A sheet-metal tray with a cable chain in it runs beside a track's beam, just off the floor. Its inner edge is screwed to the beam; the rest needs support from below at three places, so we use 600 of these a year.

Zero is the beam's centreline and underside, x negative toward the tray. The beam is 150 mm wide and has M6 threads in its underside at x = -65 and x = 0, at least 15 mm deep. The tray's flat floor lies at z = 5.5 and spans x = -75 to -246. The concrete floor is at z = -18 and may be rough, so keep everything, screw heads included, 4 mm clear of it.

Tray, chain and cable weigh about 9 kg; allow 40 N on each support, at mid-tray. Dust and dry chips collect here.

The tray's floor lies 5.5 mm higher than the beam's underside, so the support is a stepped bar. I cut it from 30 x 15 mm 6061 flat bar and mill a seat 5.5 mm deep where the beam sits. The top then meets the tray and the seat meets the beam.

The seat leaves 9.5 mm of metal. The worst section is at the outer screw hole: 40 N x 95 mm on 23.4 x 9.5 mm gives 11 MPa. Low button heads fit below; they end about 5 mm above the floor.

The bar is 232 mm long, from x = -220 to +12. It stops 26 mm inside the tray's outer edge, out of the way of feet, and runs just past the second screw. The seat starts 1 mm outside the beam's face, so the corner can't hold the bar off.

The part in CadQuery (millimetres):

```python
"""Tray bearer."""

import cadquery as cq

CLEAR = {3: 3.4, 4: 4.5, 5: 5.5, 6: 6.6, 8: 9}

BEAM = 150
END_SCREW_X = 65
TRAY_Z = 5.5
BEARER_W = 30
BEARER_T = 15
BEARER_XS = (-220, 12)
BEARER_SCREW_XS = (-END_SCREW_X, 0)

bearer = (
    cq.Workplane("XY")
    .box(BEARER_XS[1] - BEARER_XS[0], BEARER_W, BEARER_T, centered=(False, True, False))
    .translate((BEARER_XS[0], 0, TRAY_Z - BEARER_T))
    .cut(cq.Workplane("XY").box(BEAM + 2, BEARER_W, TRAY_Z, centered=(True, True, False)))
    .pushPoints([(x, 0) for x in BEARER_SCREW_XS])
    .hole(CLEAR[6])
)

result = bearer
```
